- Joins a hand grip to the swinging arm of a wrist therapy device, and lets staff turn the grip round the hand through about 170°.
- Datum: the centre of the bow's curve; y points out of its mouth, z across it.
- It runs through a holder with a flat floor, tangent at radius 60 mm, and a curved roof at radius 55.96 mm. A clamp window there is 11.4 mm wide. At either end of the setting, the roof must still cover 13 mm of curve each way.
- Two grip struts, 8 mm wide with M3 threads, lie against its inside at y = 18.6, z = ±53.7 mm, each turned in by 9°.
- The grip's middle lies at z = 0, 31 mm to one side of the bow's plane. Worst push there: 91 N along y.
- The hand passes inside; no screw may stand proud outside.
- 400 a year.

The holder fixes the curve: outer radius 60 mm and 4 mm thick, with 0.04 mm of play under the roof. A bent strip would not hold that, so I mill the bow from plate, with both running faces in one set-up. It is 11 mm wide, to pass the clamp window.

A half circle would run out of curve at the ends of the setting. I carry the arc on by 9° at each end, to 198°. With the setting stopped 4° short, 13° of curve remains, or about 13 mm. Straight legs of 14 mm follow, already at the struts' angle, with countersunk M3 holes.

The lower hole is the weak section. If the whole moment crosses it, 91 N x 56 mm on about 16 mm³ gives some 320 MPa, before sideways bending is added. 6061 yields near 275 MPa, so the material is 7075-T6.

CAD program (CadQuery, mm):

```python
"""Bow."""

from math import cos, radians, sin
import cadquery as cq

BOW_R = 60
BOW_W = 11
BOW_T = 4
BOW_LEG = 14
BOW_OVER = 9  # degrees of arc beyond the half round at each end: at the end of its travel it still lies under the holder's roof for 13 mm each way
STRUT_W = 8
CLEARANCE = {2: 2.4, 2.5: 2.9, 3: 3.4, 4: 4.5}


def head_r(d):
    """Of an ISO 10642 screw."""
    return 1.12 * d


def on_leg(r, along, side):
    """Point at height r over the bow's centre, this far along the straight leg."""
    a = radians(BOW_OVER)
    return r * sin(a) + along * cos(a), side * (r * cos(a) - along * sin(a))


inner = BOW_R - BOW_T

bow = (
    cq.Workplane("YZ")
    .moveTo(*on_leg(BOW_R, BOW_LEG, 1))
    .lineTo(*on_leg(BOW_R, 0, 1))
    .threePointArc((-BOW_R, 0), on_leg(BOW_R, 0, -1))
    .lineTo(*on_leg(BOW_R, BOW_LEG, -1))
    .lineTo(*on_leg(inner, BOW_LEG, -1))
    .lineTo(*on_leg(inner, 0, -1))
    .threePointArc((-inner, 0), on_leg(inner, 0, 1))
    .lineTo(*on_leg(inner, BOW_LEG, 1))
    .close()
    .extrude(BOW_W)
)

for side in (1, -1):
    leg_face = cq.Plane(
        origin=(BOW_W / 2, *on_leg(BOW_R, BOW_LEG - STRUT_W / 2, side)),
        xDir=(1, 0, 0),
        normal=(0, *on_leg(1, 0, side)),
    )
    bow = bow.copyWorkplane(cq.Workplane(leg_face)).cskHole(CLEARANCE[3], 2 * head_r(3), 90, depth=BOW_T)

result = bow
```
